A room-divider panel needs a stiff, very light middle layer for its board. The frame's channels are 867.6 mm apart from floor to floor across the panel and 1,678.9 mm from bottom to top, with mouths 12.4 mm wide. Each face of the layer gets 0.8 mm of card and cloth, glued on. Both long edges are bonded to the frame with 1.5 mm of elastic adhesive along their middle metre, and pass on a tug of up to 100 N. The lower edge rests on the channel's floor. People carry the finished screen, which has six of these, so every kilogram counts. It stays indoors and dry. The yearly need is 18,000.

The faces do the bending work, so this layer only has to hold them apart and stay light. Rigid foam does that. At 30 kg/m³ one core weighs 0.44 kg; a grade of 150 would weigh 2.2 kg, so the density must be fixed with the supplier.

It is 10 mm thick. With both facings the board is 11.6 mm, leaving 0.8 mm in the mouth for glue and slight waviness. The width is 864.6 mm, which is the channel distance less two adhesive lines. The height is 1,677.4 mm, leaving 1.5 mm free at the top so that the frame always closes.

The outline is a plain rectangle sawn from slab, with no rebates, since the channels hide the edges. A 100 N tug over 1,000 x 10 mm of bonded edge is only 0.01 MPa.

The part in OpenSCAD (millimetres):

```openscad
// Core.

$fn = 96;

HEIGHT = 1803;  // floor to the corners' tops
PITCH = 897;  // hinge to hinge
UPRIGHT_FACE = 22;
RAIL_FACE = 25;
CHANNEL = 8;
SLOT_IN = 5;
CORE_T = 10;
BOARD_TOP_PLAY = 1.5;
GLUE_LINE = 1.5;
PROUD = 0.5;
BEAD_PITCH = 11.4;
FOOT_T = 4;
ARM_L = 80;
ARM_SLOPE = 5;
ARM_R = 16;
BOSS_H = 20;
SPACER_T = 6;
WASHER_T = 0.5;
CASTOR_H = 52;
ARCH = ARM_L * sin(ARM_SLOPE) + (2 * ARM_R + FOOT_T) * (1 - cos(ARM_SLOPE));
FRAME_Z = CASTOR_H + WASHER_T + BOSS_H + FOOT_T + ARCH + SPACER_T;  // underside of the bottom rail
FRAME_W = PITCH - BEAD_PITCH + 2 * SLOT_IN;
FRAME_H = HEIGHT - PROUD - FRAME_Z;
BOARD_W = FRAME_W - 2 * (UPRIGHT_FACE - CHANNEL + GLUE_LINE);
BOARD_H = FRAME_H - 2 * (RAIL_FACE - CHANNEL) - BOARD_TOP_PLAY;
thickness = CORE_T;

module layer() {
    linear_extrude(height = thickness)
        square([BOARD_W, BOARD_H], center = true);
}

layer();
```
